- Brings 24 V through a motor housing to its brake. Sealed to IP67 with the plug in.
- Datum: centre of a 10 mm round window in a flat metal seat; z outward.
- Two 1 mm pins at x ±1.5, from z −8.9 to 3.3. Below the seat they enter contact sockets whose mouths lie at −5.4.
- O-ring, 10 bore and 1 thick, on the seat round the window.
- M2 threads in the seat: (±10, 0) for whatever covers the socket, plug or transit cap; (−7.6, −4.6) and (7.6, 4.6) to hold the socket itself, with heads 3.5 × 1.3 that must not lift the cover.
- Seat: an octagon, 28 × 18.
- The plug is ours to define, but must go in one way only.
- The socket must come off for service without harm to the seat.
- 50,000 a year.

The pins reach 9 mm below their floor and enter their contacts first, 3.5 mm before the base meets its seat. Over the last 1.7 mm a round well, 9.8 mm outside, enters the 10 mm window and centres the socket.

It is moulded in PBT-GF30 V0 round the two pins, whose floor is 1.8 mm thick. The well's rim stands at z 4.0, 0.7 mm above the pins, and guards them. One side of the well is flat, which keys the plug.

The base is an octagon, 27 × 17 × 2.6 mm, inside the seat's outline. A rebate 0.75 mm deep squeezes the O-ring by a quarter.

The two screws that hold the socket sink into counterbores 1.4 mm deep, so a cover lies flat over them and can be changed while the socket stays sealed. The outer pair only passes through. A notch in one edge takes a screwdriver to lift the socket.

The part in CadQuery (millimetres):

```python
"""Brake socket."""

import cadquery as cq

CLEAR = {2: 2.2, 2.2: 2.4, 2.5: 2.7, 3: 3.4, 5: 5.5}
MOULD_DRAFT = 1
PIN_D, PIN_COLLAR_D, PIN_COLLAR_T, PIN_COLLAR_SUNK = 1, 1.5, 0.4, 0.7
BRAKE_PIN = (9, 3.2)
BRAKE_BASE, BRAKE_BASE_FLATS = (27, 17, 2.6), (17, 4.5)
PRY_NOTCH = (4.5, 0.8, 1.2)
BRAKE_SCREWS = [(-10, 0), (10, 0)]  # they hold the cap, or the plug
BRAKE_SOCKET_SCREWS, SUNK_HEAD = [(-7.6, -4.6), (7.6, 4.6)], (3.8, 1.4)  # under the cap
WELL_D = 9.8
WELL_BORE = 7.4
WELL_FLOOR = 0.1
WELL_BOTTOM = -1.7
BRAKE_PINS = [(-1.5, 0), (1.5, 0)]
ORING_REBATE = 0.75
BRAKE_CAP_T = 1
BRAKE_CAP_CROWN = (15, 15, 2.5)


def half_section(corners):
    """(radius, z) corners, revolved about z."""
    return cq.Workplane("XZ").polyline(corners).close().revolve(360, (0, 0), (0, 1))


def octagon_corners(size, flats):
    """A rectangle with its corners cut back to the given flats."""
    (a, b), (c, d) = [v / 2 for v in size[:2]], [v / 2 for v in flats]
    return [(a, d), (c, b), (-c, b), (-a, d), (-a, -d), (-c, -b), (c, -b), (a, -d)]


def octagon(size, flats, radius):
    corners = octagon_corners(size, flats)
    return cq.Sketch().polygon(corners + corners[:1]).vertices().fillet(radius)


def pry_notch():
    return (
        cq.Workplane("XY")
        .box(PRY_NOTCH[0], 2 * PRY_NOTCH[1], PRY_NOTCH[2], centered=(True, True, False))
        .edges("|Z")
        .fillet(0.4)
        .translate((0, -BRAKE_BASE[1] / 2, 0))
    )


def pin_section(tail, contact):
    """The socket's floor is z = 0; the collar anchors the pin in the plastic that is moulded round it."""
    r, collar, top, under = PIN_D / 2, PIN_COLLAR_D / 2, -PIN_COLLAR_SUNK, -PIN_COLLAR_SUNK - PIN_COLLAR_T
    return [(0, -tail), (r - 0.15, -tail), (r, 0.3 - tail), (r, under), (collar, under), (collar, top), (r, top),
            (r, contact - 0.4), (r - 0.15, contact), (0, contact)]


def make_brake_pin():
    return half_section(pin_section(*BRAKE_PIN))


rim = BRAKE_BASE[2] + BRAKE_CAP_CROWN[2] - BRAKE_CAP_T - 0.1
socket = (
    cq.Workplane("XY")
    .placeSketch(octagon(BRAKE_BASE, BRAKE_BASE_FLATS, 2))
    .extrude(BRAKE_BASE[2], taper=MOULD_DRAFT)
    .faces(">Z")
    .edges()
    .fillet(0.3)
)

# O-ring's rebate and the sunk, keyed well for two pins
socket = socket.cut(cq.Workplane("XY").circle((WELL_D + 3) / 2).extrude(ORING_REBATE))
socket = socket.union(
    half_section([(0, WELL_BOTTOM), (WELL_D / 2 - 0.3, WELL_BOTTOM), (WELL_D / 2, WELL_BOTTOM + 0.5),
                  (WELL_D / 2, rim), (0, rim)])
)
key_y = WELL_BORE / 2 - 1
key_x = ((WELL_BORE / 2) ** 2 - key_y**2) ** 0.5
well = (
    cq.Workplane(cq.Plane(origin=(0, 0, rim), xDir=(1, 0, 0), normal=(0, 0, -1)))
    .moveTo(-key_x, key_y)
    .threePointArc((0, -WELL_BORE / 2), (key_x, key_y))
    .close()
    .extrude(rim - WELL_FLOOR, taper=MOULD_DRAFT)
)
socket = socket.cut(well)
for x, y in BRAKE_PINS:
    socket = socket.cut(make_brake_pin().translate((x, y, WELL_FLOOR)))

base_top = cq.Workplane("XY", origin=(0, 0, BRAKE_BASE[2]))
socket = socket.copyWorkplane(base_top).pushPoints(BRAKE_SCREWS).hole(CLEAR[2])
socket = (
    socket.copyWorkplane(base_top)
    .pushPoints(BRAKE_SOCKET_SCREWS)
    .cboreHole(CLEAR[2], SUNK_HEAD[0], SUNK_HEAD[1])
)
socket = socket.cut(pry_notch())

result = socket
```
